- Job: a bracket at the rear of a wheeled robot, used in three places. Two hold the rear cover, one under the base plate and one on the deck above; the third keeps the battery from sliding out.
- Datum: the outer corner where its two outside faces meet; x runs along that corner.
- Plates: M4 threads at x = ±24, 18 mm in from the corner.
- Rear cover: seats on the upright face; M4 screws at x = ±42, 18 mm from the corner. There is no access behind for a spanner.
- The battery stop's two screws are reached from above, through the upper bracket. A screwdriver must pass it at x = -10 and +38, 18 mm in.
- Battery: 6 kg, 0.5 mm from the upright face; up to 22 N on a 10 degree slope while accelerating at 2 m/s².
- Indoors, wiped with damp cloths.
- 1,500 a year.

Three jobs share one hole pattern, so one drawing covers all three places. It is an angle of 26 x 26 mm and 104 mm long, laser cut from 3 mm mild steel, bent once and zinc plated against damp.

The battery's 22 N at the top of the leg bends the root with 22 x 23 = 506 N mm. A section 104 mm wide and 3 mm thick has 156 mm³, so the stress is about 3 MPa.

The foot has two 4.5 mm holes for the plate screws and two 8 mm holes that let the screwdriver through. The leg has two 5.4 mm holes for self-clinching M4 nuts, since nobody can hold a loose nut behind it. All holes stand 18 mm from the corner. The largest still clears the end of the bend by 8 mm, so bending does not pull it oval.

The model, in CadQuery:

```python
"""Rear angle. Two take the rear cover's screws, and a third stops the battery; about its outer corner."""

import cadquery as cq

SIDES = (1, -1)  # the robot's left, then its right
CLEAR = {3: 3.4, 4: 4.5, 5: 5.5, 6: 6.6}  # ISO 273 clearance holes
REAR_Y, REAR_X, REAR_REACH, REAR_FOOT = 240, 42, 18, 18
BATTERY_STOP_X = 14

REAR_SCREWS = [(s * 24, REAR_Y - REAR_FOOT) for s in SIDES]
BATTERY_STOP_SCREWS = [(x + BATTERY_STOP_X, y) for x, y in REAR_SCREWS]


def holes(spots, d, plane="XY"):
    """Round holes through one leg of the angle, square to a plane."""
    return cq.Workplane(plane).pushPoints(spots).circle(d / 2).extrude(BRACKET_T)


BRACKET_T = 3

part = (
    cq.Workplane("YZ")
    .polyline([
        (-REAR_FOOT - 8, 0),
        (0, 0),
        (0, REAR_REACH + 8),
        (-BRACKET_T, REAR_REACH + 8),
        (-BRACKET_T, BRACKET_T),
        (-REAR_FOOT - 8, BRACKET_T),
    ])
    .close()
    .extrude(REAR_X + 10, both=True)
)

# bent with an inside radius of one thickness
part = part.edges(cq.selectors.NearestToPointSelector((0, 0, 0))).fillet(2 * BRACKET_T)
part = part.edges(cq.selectors.NearestToPointSelector((0, -BRACKET_T, BRACKET_T))).fillet(BRACKET_T)

part = (
    part
    .cut(holes([(x, -REAR_FOOT) for x, _ in REAR_SCREWS], CLEAR[4]))
    .cut(holes([(x, -REAR_FOOT) for x, _ in BATTERY_STOP_SCREWS], 8))  # for the driver
    .cut(holes([(s * REAR_X, REAR_REACH) for s in SIDES], 5.4, "XZ"))  # self-clinching nuts M4
)

result = part
```
